This part joins a drone's leg to its skid. Both are aluminium tubes, 16 mm outside with a 0.8 mm wall, and the leg stands at right angles to the skid. Taking the skid's axis as zero, the leg's end is 11 mm up, and a 3.4 mm hole crosses the leg at 25 mm, parallel to the skid. In the top of the skid sits an M4 rivet nut, whose head is 7 mm wide and 0.5 mm thick. A drop from 100 mm puts roughly 500 N down each leg, by estimate. The aircraft lands on grit and rubble, and a bent skid must be replaceable. 400 pieces a year.

Nearly everything here is round about the leg's axis, so the joint is turned from 6061 bar, with the saddle milled afterwards.

A 14.2 mm plug enters the leg's 14.4 mm bore up to a 16 mm shoulder. The landing load passes from the leg's end into that shoulder, 500 N over 38 mm² or 13 MPa, and not through the cross bolt, which only keeps the leg on.

At the foot, a saddle of the skid's own diameter wraps 60 degrees each side of its top, so the joint cannot rock. A pocket 7.6 mm wide and 0.8 mm deep clears the rivet nut's head; without it the saddle would ride on the nut.

One M4 screw goes down through the plug to a seat at 13 mm. Its head ends at 17 mm, well under the cross bolt. The 11 mm counterbore leaves a 1.6 mm wall in the plug.

The part in build123d (millimetres):

```python
"""Skid joint. Plugs the strut's foot and saddles the skid, whose axis is y."""

from build123d import *

M3_CLEAR, M4_CLEAR = 3.4, 4.5
LEG_D = 16
PLUG_D, JOINT_FOOT, JOINT_SHOULDER, JOINT_TOP, JOINT_SEAT, JOINT_BORE, JOINT_BOLT = 14.2, 4, 11, 31, 13, 11, 25
RIVET_ROOM = (7.6, 0.8)
UP = (0, 0, 1)
AFT = (0, 1, 0)
ON = (Align.CENTER, Align.CENTER, Align.MIN)


def drill(d, depth, way, *places):
    with Locations(*[Plane(Vector(p), z_dir=way).location for p in places]):
        Cylinder(d / 2, depth, align=ON, mode=Mode.SUBTRACT)


with BuildPart() as joint:
    with Locations((0, 0, JOINT_FOOT)):
        Cylinder(LEG_D / 2, JOINT_SHOULDER - JOINT_FOOT, align=ON)
        Cylinder(PLUG_D / 2, JOINT_TOP - JOINT_FOOT, align=ON)
    chamfer(joint.edges().sort_by(Axis.Z)[-1], 0.6)
    Hole(M4_CLEAR / 2)
    drill(JOINT_BORE, JOINT_TOP, UP, (0, 0, JOINT_SEAT))
    drill(LEG_D, 2 * LEG_D, AFT, (0, -LEG_D, 0))
    drill(RIVET_ROOM[0], LEG_D / 2 + RIVET_ROOM[1], UP, (0, 0, 0))
    drill(M3_CLEAR, LEG_D, AFT, (0, -LEG_D / 2, JOINT_BOLT))

result = joint.part
```
